The fixed head of a hand bar bender must hold upright 15.6 mm steel pins both above and below the work. From the hinge pin's axis, anchor pins may stand at 38.1, 60.3, 82.5, 104.7 and 126.9 mm, and an M10 bolt with a 25 mm spacer round it ties the head down at 152 mm. A lever fork 76 mm high turns inside the head, lying on its lower part with a few millimetres free above. A 10 mm thick ring, 82.5 mm in inner radius and open by 50.2 mm, is welded to both edges of that lower part, flush on both faces. Each pin pushes sideways with up to 11.2 kN; the head is painted, 3,000 are made a year, and little can be spent on tooling.

Two parallel legs joined at one end hold every pin twice and leave the other end open for the lever. A single 50 x 10 mm flat bar in S235, bent to a U round a former, gives this without a seam and fits the ring's thickness. Its width does not always fit the ring's opening: rolled bar of this size may be 51 mm wide, 0.8 mm more than the opening. Where it is over 50 mm, the lower leg's edges must be milled down to 50 mm, from 75 to 108 mm from the hinge pin's axis, before the ring is welded on.

The legs are 80 mm apart, which leaves 4 mm above the fork. The bow starts at 167 mm, beyond the spacer's edge at 164.5 mm, so all holes lie in straight bar. Both legs are drilled in line, at 16 mm for the pins: 0.4 mm of play before paint. The bolt hole is 11 mm, and another 11 mm hole lies midway between the first two pin holes.

Even a pin's whole load on one leg gives only 11,200 / (15.6 × 10) = 72 N/mm² of bearing pressure, low for mild steel. The tips taper to a 21 mm radius, which keeps 13 mm of steel between the hinge hole and the outside. Towards the 11 mm hole only 5.55 mm is left, but the work pushes the hinge pin the other way, towards the tip.

CAD program (CadQuery, mm):

```python
"""Frame."""

import math
import cadquery as cq

STRAP_W, STRAP_T, STRAP_R = 50, 10, 1  # rolled flat bar, with its round edges
NOSE_R, NOSE_TAPER = 21, 24
PIN_HOLE, SMALL_HOLE = 16, 11
FIRST_HOLE, HOLE_PITCH = 38.1, 22.2
FRAME_GAP, FRAME_BOW = 80, 167  # between the legs; to the centre of the bow
BOLT_HOLE = 11
BOLT_X = 152
FRAME_HOLES = [0] + [FIRST_HOLE + i * HOLE_PITCH for i in range(5)]
FRAME_DRILLING = [(x, PIN_HOLE) for x in FRAME_HOLES] + [(FIRST_HOLE / 2, SMALL_HOLE), (BOLT_X, BOLT_HOLE)]


def nose(length):
    """One side of a strap's tip from above: where its taper leaves the round nose, and a point of the taper that far on."""
    tangent = math.atan2(STRAP_W / 2, NOSE_TAPER) + math.acos(NOSE_R / math.hypot(STRAP_W / 2, NOSE_TAPER))
    normal = cq.Vector(math.cos(tangent), math.sin(tangent))
    return [(p.x, p.y) for p in (normal * NOSE_R, normal * NOSE_R + cq.Vector(normal.y, -normal.x) * length)]


gap = FRAME_GAP
bow = FRAME_BOW
drilling = FRAME_DRILLING

height = gap + 2 * STRAP_T
(x, y), (u, v) = nose(2 * bow)
strap = (
    cq.Workplane("XZ", origin=(0, STRAP_W / 2, height / 2))
    .slot2D(2 * bow + height, height)
    .moveTo(0, 0)
    .slot2D(2 * bow + gap, gap)
    .extrude(STRAP_W)
    .faces("|Y")
    .edges()
    .fillet(STRAP_R)
)
outline = (
    cq.Workplane("XY")
    .moveTo(x, -y)
    .lineTo(u, -v)
    .lineTo(u, v)
    .lineTo(x, y)
    .threePointArc((-NOSE_R, 0), (x, -y))
    .close()
    .extrude(height)
)
strap = strap.intersect(outline)
for at, d in drilling:
    strap = strap.cut(cq.Workplane("XY").moveTo(at, 0).circle(d / 2).extrude(height))

result = strap
```
